Two links of a breaker's toggle hang from a steel cradle, and this part is the joint between them. The cradle is 4 mm thick, lies in the middle and must turn freely on the part through about 30° in a 6.1 mm hole. The links are 3 mm thick with 4.5 mm holes; their inner faces have to stay 8.4 mm apart, and both links must move as one. Together they push on it with up to about 1,000 N, and shocks come with every one of 8,000 operations. Springs pass on both sides, 11 mm from the middle. The joint is never opened again, and 20,000 are needed a year.

The joint is permanent and has to fix a spacing as well as carry load. A shouldered rivet does both without clips, and cold heading forms it from wire with no cutting.

- **Barrel:** 6 mm across and 8.4 mm long. The cradle turns on it with 0.1 mm of play, and its shoulders hold the links apart.
- **Tenons:** 4.4 mm across, through the links' holes. Each carries 500 N, centred 1.5 mm from the shoulder. Bending there is 500 x 1.5 / 8.4 mm³ = 89 MPa, modest for headed low-carbon steel.
- **Heads:** 6.6 mm across and 1.5 mm high, formed from about 3.4 mm of tenon left standing outside each link. They clamp links and barrel into one piece and end 8.7 mm from the middle, clear of the springs.

C10C is soft enough for the heads to spread without cracking.

The part in CadQuery (millimetres):

```python
"""Hanger rivet. The cradle turns on its barrel; its tenons are riveted in the upper links."""

import cadquery as cq

COPPER_T = 5
UPPER_T = 3
STEEL_T = 2
PIN_D = 6
PLAY = 0.2
TENON_D = 4.4
TENON_HEAD = (6.6, 1.5)
CARRIER_IN = COPPER_T + PLAY
LOWER_X = CARRIER_IN + STEEL_T + PLAY

riveted = True

outer, (d, high) = LOWER_X - PLAY, TENON_HEAD
head = (d, high) if riveted else (TENON_D, high * (d / TENON_D) ** 2)
rivet = (
    cq.Workplane("XY")
    .circle(PIN_D / 2)
    .extrude(outer - UPPER_T)
    .faces(">Z")
    .workplane()
    .circle(TENON_D / 2)
    .extrude(UPPER_T)
    .faces(">Z")
    .workplane()
    .circle(head[0] / 2)
    .extrude(head[1])
    .mirror("XY", union=True)
)

result = rivet
```
